This is the core that joins a hollow toy head to its turning neck spindle. Zero is the top face of a 12 mm collar flange, on which the head rests.

From that flange rises a hub, 5 mm across and 4.5 mm high. A 1 mm pin, 8 mm long, goes across it at 2.3 mm height, with its ends sticking out. The 3 mm steel spindle continues up to 13.45 mm. The head is two moulded halves with a 16.1 mm round opening between them, which starts about 6.5 mm up. Inside, the head is free to at least 40 mm.

The head weighs 25 g and turns 19 degrees, twenty times a minute, with under 2 N mm. It must face the right way without adjustment: in the middle of its swing the pin lies straight across the toy, and the face looks 22 degrees to the toy's right. 300 a year.

The pin's ends are the only thing here that can set the head's direction, so the plug has a slot across its foot for them, 1.1 mm wide and 3.3 mm deep. With the pin in the slot, the plug is clocked and driven, and its glue on the spindle only has to hold it down. The plug is round, so the halves are set by the slot when they are glued on: seen from above, the face looks 22 degrees clockwise from square to the slot.

Beech suits the job: it turns quickly and takes glue on the steel wire and on the moulded halves alike. The plug is 16 mm in diameter, 0.1 mm under the head's opening. It is 25 mm long, so about 18.5 mm lies inside the head.

A 5.2 mm bore, 4.8 mm deep, clears the hub, and the flat foot rests on the flange. Above it a 3.1 mm bore goes on to 14 mm and takes about 8 mm of the spindle. The top 11 mm stay nearly solid. Chamfers of 0.8 mm at the ends help the halves close round it.

The part in build123d (millimetres):

```python
"""Neck plug. Its slot takes the ends of the collar's pin, which set and turn the head."""

from build123d import *

CROSS_PIN_D = 1
LEAD_IN = 0.3
WIRE_BORE = 3.1
NECK_HUB_D = 5
NECK_HUB_L = 4.5
NECK_PIN_Z = 2.3
NECK_D, NECK_L, NECK_SOCKET = 16, 25, 14


def stepped(steps, bore=0.0, lead=LEAD_IN):
    """The half section of a turned piece from (z, diameter) at the start of each step and (z,) at the end; both ends have a lead-in, and so has a press seat."""
    points = [(r[1] / 2, z) for r, after in zip(steps, steps[1:]) for z in (r[0], after[0])]
    for k in range(1, len(points) - 1, 2):
        if 0 < points[k][0] - points[k + 1][0] < 0.1:
            points[k + 1] = (points[k + 1][0], points[k][1] + 0.3)
    (r0, z0), (r1, z1) = points[0], points[-1]
    return [(bore / 2, z0), (r0 - lead, z0), (r0, z0 + lead), *points[1:-1], (r1, z1 - lead), (r1 - lead, z1), (bore / 2, z1)]


def turned(section):
    with BuildPart() as piece:
        with BuildSketch(Plane.XZ):
            Polygon(*section, align=None)
        revolve(axis=Axis.Z)
    return piece.part


NECK_PLUG = stepped([(0, NECK_D), (NECK_L,)], lead=0.8)
PLUG_BORES, PLUG_SLOT_W, PLUG_SLOT_L = [(NECK_HUB_D + 0.2, NECK_HUB_L + 0.3), (WIRE_BORE, NECK_SOCKET)], CROSS_PIN_D + 0.1, NECK_PIN_Z + 1

with BuildPart() as plug:
    add(turned(NECK_PLUG))
    for diameter, depth in PLUG_BORES:
        add(turned([(0, 0), (diameter / 2, 0), (diameter / 2, depth), (0, depth + 0.3 * diameter)]), mode=Mode.SUBTRACT)
    Box(2 * NECK_D, PLUG_SLOT_W, 2 * PLUG_SLOT_L, mode=Mode.SUBTRACT)

result = plug.part
```
